This cover closes the upper right side of a benchtop analyzer that is carried between laboratories and wiped daily. Datum: x from the unit's middle, y from the lower cover's front, z from the bench.

- Outer face at x = 322.5. Side outline: y = 363 at the rear, z = 590 on top, an overhanging front at y = -72 down to z = 267, then sloping back to y = 0 at the seam, z = 210.
- Neighbours, to meet with narrow even gaps: lower cover to z = 209.7, rear panel to x = 298, top cover to x = 314.2, swinging hood to x = 311.
- Frame inside: wall face at x = 316.1 with a 4.5 mm hole at y = -20, z = 430; rear flange with M4 nuts at x = 306, z = 240, 400, 560, its face at y = 361.8.
- No fastener visible from the side.
- Removable for service.
- 300 a year.

A large, nearly flat panel made 300 times a year suits laser-cut and folded sheet. I use 1.21 mm DC01 steel, powder coated, with 2 mm inside radii that hold the coating.

Folded returns stiffen the edges and close the gaps. The rear one is 24 mm wide and ends 0.5 mm from the rear panel. The 8 mm top return ends 0.3 mm from the top cover. The front returns, upright and sloping, are 10.5 mm and stay 1 mm clear of the hood. The lower edge is plain and lies 0.6 mm above the lower cover.

The rear return lies against the frame's flange and has three 4.5 mm holes for screws from behind. The front needs one more hold, so a 3 mm hole at y = -20, z = 430 takes a flush stud, pressed in before coating. It passes through the frame's hole and is secured from inside; the coat hides its head. A 5.2 mm spacer sleeve on the stud fills the room between sheet and frame; without it the nut would bow the cover inward and use up the 1 mm to the hood.

The model, in CadQuery:

```python
"""Upper right cover."""

import math
import cadquery as cq

COVER_T = 1.21
COVER_R = 2  # inside radius of the covers' bends
M3 = 3
FREE4 = 4.5
HALF_W = 322.5
REAR = 363
SEAM = 210
TOP = 590
NOSE_Y, NOSE_Z = -72, 267  # knee of the upper side covers
NOSE_W = 10.5
TOP_LIP = 8
REAR_LIP = 24
GAP = 0.3
COVER_SCREWS = {"lower": [(306, 75), (306, 185)], "upper": [(306, 240), (306, 400), (306, 560)]}
COVER_STUD = (-20, 430)

BOTTOM = SEAM + GAP
BEND = COVER_R + COVER_T  # outside radius
LAP = COVER_R - 0.2  # two full returns close their corner
SLOPE = math.hypot(NOSE_Y, NOSE_Z - BOTTOM)
KNEE = BEND * math.tan(math.atan2(-NOSE_Y, NOSE_Z - BOTTOM) / 2)


def folded(start, end, height, span, laps=(0, 0)):
    """A return folded back from the edge between two corners (y, z) of the flat.
    span: where the bend runs, measured from the first corner; laps: how far the lip goes on past its ends."""
    dy, dz = end[0] - start[0], end[1] - start[1]
    # sketch coordinates: into the flat, and out to the right
    across = cq.Workplane(cq.Plane(origin=(HALF_W, *start), xDir=(0, -dz, dy), normal=(0, dy, dz)))
    bend = (
        across.workplane(offset=span[0])
        .moveTo(BEND, 0)
        .radiusArc((0, -BEND), -BEND)
        if False
        else across.workplane(offset=span[0])
        .moveTo(BEND, 0)
        .threePointArc((BEND * (1 - math.sqrt(0.5)), -BEND * (1 - math.sqrt(0.5))), (0, -BEND))
        .lineTo(COVER_T, -BEND)
        .threePointArc((BEND - COVER_R * math.sqrt(0.5), -BEND + COVER_R * math.sqrt(0.5)), (BEND, -COVER_T))
        .close()
        .extrude(span[1] - span[0])
    )
    lip = (
        across.workplane(offset=span[0] - laps[0])
        .polyline([(0, -height), (COVER_T, -height), (COVER_T, -BEND), (0, -BEND)])
        .close()
        .extrude(span[1] - span[0] + sum(laps))
    )
    return bend.union(lip)


flat = (
    cq.Workplane("YZ", origin=(HALF_W, 0, 0))
    .polyline([
        (BEND * SLOPE / (NOSE_Z - BOTTOM), BOTTOM),
        (REAR - BEND, BOTTOM),
        (REAR - BEND, TOP - BEND),
        (NOSE_Y + BEND, TOP - BEND),
        (NOSE_Y + BEND, NOSE_Z + KNEE),
    ])
    .close()
    .extrude(-COVER_T)
)

cover = (
    flat
    .union(folded((REAR, BOTTOM), (REAR, TOP), REAR_LIP, (0, TOP - BOTTOM - BEND), (0, LAP)))
    .union(folded((REAR, TOP), (NOSE_Y, TOP), TOP_LIP, (BEND, REAR - NOSE_Y - BEND), (LAP, LAP)))
    .union(folded((NOSE_Y, TOP), (NOSE_Y, NOSE_Z), NOSE_W, (BEND, TOP - NOSE_Z - KNEE), (LAP, 0)))
    .union(folded((NOSE_Y, NOSE_Z), (0, BOTTOM), NOSE_W, (1.6, SLOPE)))
)

screws = (
    cq.Workplane("XZ", origin=(0, REAR - COVER_T, 0))
    .pushPoints(COVER_SCREWS["upper"])
    .circle(FREE4 / 2)
    .extrude(-20)
)
# for a flush stud, pressed in before the coat
stud = cq.Workplane("YZ", origin=(HALF_W, 0, 0)).pushPoints([COVER_STUD]).circle(M3 / 2).extrude(-20)

result = cover.cut(screws).cut(stud)
```
